- Lower half of a furnace lining; crucibles stand on it at up to 1,200 °C. 1,500 a year.
- Datum: centre (x), furnace front (y), chamber mid-height (z).
- Casing: walls x ±144.5, floor z −100, back y 268, front stops y 77.5. Frame opening: 251 x 161, corners 10.
- Door seal: y 68, 250 x 160, corners 10, pressed by 12 N of the door's weight.
- Roof half: underside z 6 within x ±110 and y 236 (corners 12), z −6 outside.
- Chamber: 160 wide between heating plates, floor z −50, rear y 208.
- Plates: 15 thick, square in plan, rear edge y 207; they slide out through the mouth.
- Their 3 mm rods: x ±88, z −42.4, each in a ceramic head 14.8 x 20 at the back.
- Staples: 2 mm legs, 25 deep, x ±79, y 101 and 115.
- Screw tips: x 14 and 46, z −80, 7.5 deep.

The half is milled from ceramic fibre board, which insulates at 1,200 °C and needs no mould. It leaves 50 mm under the chamber, 49.5 mm beside the plates and 60 mm behind.

The joint with the roof has a 12 mm step. The inner part of the wall rises to z 6 and the outer part stops at z −6, so heat finds no straight gap outward.

The cavity is 190 mm wide right to the mouth, so the plates slide straight out. A round cutter would leave radii in the rear corners, where the plates are square. It therefore runs 6.5 mm further back there.

The collar stands 9.5 mm ahead of the shoulder that meets the casing's stops, and carries the seal through the frame. Each rod has a 4 mm hole that widens to 15 mm over the last 20 mm, for its ceramic head. The staples' holes are 1.95 mm, so the fibre grips their 2 mm wire. Two 6 mm holes clear the screw tips.

The model, in CadQuery:

```python
"""Muffle floor. The floor (-1) or the roof (1), each with its half of walls and collar; z = 0 is the chamber's axis."""

import cadquery as cq

WIDTH = 385
DEPTH = 330
PLATE = 1.5
CHAMBER = (160, 140, 100)
WALL_X = 146
MUFFLE_W, MUFFLE_H, COLLAR, COLLAR_R = 2 * (WALL_X - PLATE), 200, (250, 160), 10
SEAL_Y, FRAME_Y, LINING = 68, 76, 60
SHOULDER_Y, CHAMBER_END = FRAME_Y + PLATE, SEAL_Y + CHAMBER[1]
BACK_Y = CHAMBER_END + LINING
TONGUE, TONGUE_R, TONGUE_H, CAVITY_R = (220, 168), 12, 12, 6.5  # the step between the muffle's halves
HEATER = (15, 135, 98)  # thick, deep, high; it stands on the floor, with room to grow upward and forward
HEATER_Z = (HEATER[2] - CHAMBER[2]) / 2
CAVITY_W = CHAMBER[0] + 2 * HEATER[0]
WIRE = 1.1
COIL_R = 3.5
RUNS = 10
RUN_PITCH = 9.2
COIL_DEPTH = 6.5
COIL_X = CHAMBER[0] / 2 + COIL_DEPTH
ROD_D = 3
LEAD_X, LEAD_Z = COIL_R - (WIRE + ROD_D) / 2, (RUNS - 1) * RUN_PITCH / 2
LEADS = [(s * (COIL_X + LEAD_X), HEATER_Z + z) for s in (-1, 1) for z in (-LEAD_Z, LEAD_Z)]
CRAMP = (14, 35)
CRAMP_WIRE = 2
CRAMP_PILOT = (1.95, 26)
CRAMP_X, CRAMP_Y = (CHAMBER[0] - CRAMP_WIRE) / 2, SEAL_Y + 40
CRAMP_LEGS = [(i * CRAMP_X, CRAMP_Y + j * CRAMP[0] / 2) for i in (-1, 1) for j in (-1, 1)]
LEAD_HOLE = 4
TUBE_SEAT = 15
SEAT_DEPTH = 20
EXHAUST = (0, 32)
EXHAUST_BORE = 14
EXHAUST_SEAT = 27
PROBE, PROBE_HOLE, CUT_OUT = (-40, 25), 11, (30, -80)  # the cut-out's seat stays under 125 C in a soak at 1200 C
BACK_FIXINGS = [(PROBE[0], PROBE[1] + 17), (CUT_OUT[0] - 16, CUT_OUT[1]), (CUT_OUT[0] + 16, CUT_OUT[1])]


def block(xs, ys, zs):
    middle = (sum(xs) / 2, sum(ys) / 2, sum(zs) / 2)
    return cq.Workplane("XY", origin=middle).box(*(abs(b - a) for a, b in (xs, ys, zs)))


def at_back(body, spots):
    """The (x, z) spots on the back of body, ready for holes."""
    back = cq.Workplane("ZX", origin=(0, BACK_Y, 0))
    return body.copyWorkplane(back).pushPoints([(z, x) for x, z in spots])


side = -1

half = (
    block((-MUFFLE_W / 2, MUFFLE_W / 2), (SHOULDER_Y, BACK_Y), (-MUFFLE_H / 2, MUFFLE_H / 2))
    .edges("|Z")
    .edges("<Y")
    .chamfer(PLATE)
)
collar = (
    block((-COLLAR[0] / 2, COLLAR[0] / 2), (SEAL_Y, SHOULDER_Y), (-COLLAR[1] / 2, COLLAR[1] / 2))
    .edges("|Y")
    .fillet(COLLAR_R)
)
half = half.union(collar)
half = half.intersect(block((-WIDTH / 2, WIDTH / 2), (0, DEPTH), (-side * TONGUE_H / 2, side * MUFFLE_H)))

step = (
    block(
        (-TONGUE[0] / 2, TONGUE[0] / 2),
        (SEAL_Y - TONGUE[1], SEAL_Y + TONGUE[1]),
        (-TONGUE_H / 2, TONGUE_H / 2),
    )
    .edges("|Z")
    .fillet(TONGUE_R)
)
if side < 0:
    step = block((-WIDTH / 2, WIDTH / 2), (-DEPTH, DEPTH), (-TONGUE_H / 2, TONGUE_H / 2)).cut(step)
half = half.cut(step)

# the heating plates slide in through the mouth
cavity = block((-CAVITY_W / 2, CAVITY_W / 2), (SEAL_Y, CHAMBER_END), (-CHAMBER[2] / 2, CHAMBER[2] / 2))
corners = (  # the cutter runs on past their corners
    cq.Workplane("XY")
    .pushPoints([(s * (CAVITY_W / 2 - CAVITY_R), CHAMBER_END) for s in (-1, 1)])
    .circle(CAVITY_R)
    .extrude(CHAMBER[2] / 2, both=True)
)
half = half.cut(cavity.union(corners))

half = at_back(half, LEADS).cboreHole(LEAD_HOLE, TUBE_SEAT, SEAT_DEPTH, LINING + 1)
half = at_back(half, [EXHAUST]).cboreHole(EXHAUST_BORE, EXHAUST_SEAT, SEAT_DEPTH, LINING)
half = at_back(half, [PROBE]).hole(PROBE_HOLE, LINING)
half = at_back(half, BACK_FIXINGS).hole(6, 10)  # room for screw tips

chamber_face = cq.Plane(origin=(0, 0, side * CHAMBER[2] / 2), xDir=(-side, 0, 0), normal=(0, 0, -side))
half = half.copyWorkplane(cq.Workplane(chamber_face)).pushPoints(CRAMP_LEGS).hole(*CRAMP_PILOT)

result = half
```
